This part carries a diaphragm pump between two frame rails under a spray tank. The datum is the point midway between the rails, x to the right and y to the rear.

The rails' inner faces are at x = ±163.8, and they are 30 mm tall. The pump stands on four rubber mounts with M6 studs at x = 40 and 130, y = ±55. With its fittings it weighs 4.6 kg, centred near x = 30. Allow three times that weight on bumps.

A strainer hangs from the pump's inlet. Its bowl, 44 mm across, is centred at x = −89, y = −35 and reaches down past the level of the mounts' feet. It is unscrewed by hand for cleaning, so fingers must get round it. Acid feed drips here. Quantity: 20 a year.

A flat plate welded between the rails is enough, so I laser-cut it from 3.04 mm S235 and paint it with the frame. It is 327.7 mm long to fill the gap and 150 mm wide, which leaves 20 mm beyond the mount centres. The four holes are 6.6 mm for the M6 studs.

The strainer decides the shape. A notch 90 mm wide and 80 mm deep, open to the front, leaves 23 mm on each side of the bowl and 18 mm behind it. Its inner corners have a 25 mm radius so that no sharp corner starts a crack.

The notch leaves a strip 70 mm wide as the weakest section. On a bump the pump weighs 135 N, the left rail takes 55 N of it, and the moment at the notch's edge is 6.6 N m. That gives about 61 MPa, well under the yield of 235 MPa.

The part in FreeCAD (millimetres):

```python
"""Pump plate. The notch leaves room for a hand round the strainer's bowl."""

import FreeCAD as App
import Part
from FreeCAD import Vector

THICK = 3.04
PLATE = 6.35
TUBE = (30, 2, 3)  # square tube: side, wall, corner radius
BAR = TUBE[0]
M6_CLEAR = 6.6
TRACK = 470
FORK_GAP = 106
INNER_RAIL_X = (TRACK - FORK_GAP - PLATE) / 2
PUMP_FACE = -54
PUMP_FEET = [(x, y) for x in (40, 130) for y in (-55, 55)]
STRAINER_L = 70
PUMP_PLATE_W = 150
BOWL_NOTCH = 90


def pierced(*groups):
    """Round holes: (diameter, places), ..."""
    return [
        Part.makeCylinder(d / 2, THICK, Vector(x, y, 0))
        for d, places in groups
        for x, y in places
    ]


length = 2 * INNER_RAIL_X - BAR
plate = Part.makeBox(length, PUMP_PLATE_W, THICK, Vector(-length / 2, -PUMP_PLATE_W / 2, 0))
plate = plate.cut(pierced((M6_CLEAR, PUMP_FEET)))

notch_l = PUMP_PLATE_W + 10
notch = Part.makeBox(
    BOWL_NOTCH,
    notch_l,
    THICK,
    Vector(PUMP_FACE - STRAINER_L / 2 - BOWL_NOTCH / 2, -PUMP_PLATE_W / 2 - notch_l / 2, 0),
)
notch = notch.makeFillet(25, [e for e in notch.Edges if e.BoundBox.ZLength > THICK / 2])
plate = plate.cut(notch)

result = plate
Part.show(result)
```
